- Job: closes a CF40 vacuum port and carries one fluid tube through it.
- Datum: the sealing face that meets the port's flange, z = 0, vacuum side up.
- Port: copper gasket 2 mm thick, in a 48.3 mm recess, bitten by a 41.9 mm knife edge whose tip lies 0.65 mm under the datum, with a 20° outer flank. Six M6 bolts on 58.7 mm, cut for a thickness of 12.7 mm. Neighbouring ports limit the diameter to 70 mm.
- Tube: 6.35 mm outside, up to 0.1 mm oversize, on the axis. It must be sealed gas tight, with no gas trapped towards the chamber.
- Load: 45 N sideways on the tube, 69.4 mm behind the flange's back.
- Helium must reach the gasket's rim from outside.
- Environment: 1e-10 mbar, dry bake at 450 °C.
- 300 a year. The lathe has no face grooving tool.

The bake and the vacuum call for bare stainless steel; 304 bar, 69.3 mm across, welds well to a stainless tube. Recess, knife edge and the 6.45 mm centre hole are turned and reamed in one clamping, so they run true to each other.

The floor is flat, 1.2 mm down. A weld relief groove would need the missing tool, so the tube gets a filler weld on this face, and the gap round it vents at the back. The weld at the floor and two tacks at the back, 11.5 mm apart, take the side load as a couple: 45 × 69.4 / 11.5 = 270 N at the floor and 45 × (69.4 + 11.5) / 11.5 = 317 N at the tacks, with the weld counted as a pivot.

The flank runs down to the recess wall, where a 0.5 mm root radius suits a pointed boring tool with a 0.4 mm nose. Two sawn slots, 1.6 mm wide, lie midway between bolts. They are 2.2 mm deep at the rim but only 0.4 mm at the recess, so they lead helium in and leave most of the wall to hold the copper.

The model, in build123d:

```python
"""Flange. The land lies on z = 0, the vacuum side up."""

from math import radians, tan
from build123d import *

FLANGE_D, FLANGE_T, RIM_CHAMFER = 69.3, 12.7, 0.5
BOLTS, BOLT_CIRCLE, BOLT_HOLE_D, BOLT_SINK_D = 6, 58.7, 6.8, 8  # M6 bolts, on washers of 12
RECESS_D, WALL_FILLET, FLOOR_DEPTH, FLOOR_FILLET = 48.3, 0.5, 1.2, 0.4
KNIFE_D, KNIFE_DEPTH, KNIFE_ANGLE = 41.9, 0.65, 20
WALL_DEPTH = KNIFE_DEPTH + (RECESS_D - KNIFE_D) / 2 * tan(radians(KNIFE_ANGLE))
SLOTS, SLOT_W, SLOT_DEPTH, SLOT_SAW_D = 2, 1.6, 2.2, 63
FIRST_BOLT = 180 / BOLTS  # the slots lie midway between bolts
TUBE_HOLE_D = 6.45  # takes drawn tube up to 0.1 oversize
EDGE_BREAK = 0.2

with BuildPart() as flange:
    with BuildSketch():
        Circle(FLANGE_D / 2)
    extrude(amount=-FLANGE_T)
    chamfer(flange.edges().filter_by(GeomType.CIRCLE), RIM_CHAMFER)

    # Gasket recess with the knife edge, whose flank falls as far as the wall
    with BuildSketch(Plane.XZ) as recess:
        Polygon((0, 0), (0, -FLOOR_DEPTH), (KNIFE_D / 2, -FLOOR_DEPTH), (KNIFE_D / 2, -KNIFE_DEPTH),
                (RECESS_D / 2, -WALL_DEPTH), (RECESS_D / 2, 0), align=None)
        fillet(recess.vertices().group_by(Axis.X)[1].sort_by(Axis.Y)[0], FLOOR_FILLET)
        fillet(recess.vertices().sort_by(Axis.Y)[0], WALL_FILLET)
    revolve(axis=Axis.Z, mode=Mode.SUBTRACT)
    Hole(TUBE_HOLE_D / 2)

    # Bolt holes, countersunk on the back, their edges broken on the land
    for face, sink_d in (-Plane.XY.offset(-FLANGE_T), BOLT_SINK_D), (Plane.XY, BOLT_HOLE_D + 2 * EDGE_BREAK):
        with Locations(face), PolarLocations(BOLT_CIRCLE / 2, BOLTS, FIRST_BOLT):
            CounterSinkHole(BOLT_HOLE_D / 2, sink_d / 2, counter_sink_angle=90)

    # Sawn leak test slots, deepest at the rim
    with PolarLocations(FLANGE_D / 2, SLOTS), Locations((0, 0, SLOT_SAW_D / 2 - SLOT_DEPTH)):
        Cylinder(SLOT_SAW_D / 2, SLOT_W, rotation=(90, 0, 0), mode=Mode.SUBTRACT)

result = flange.part
```
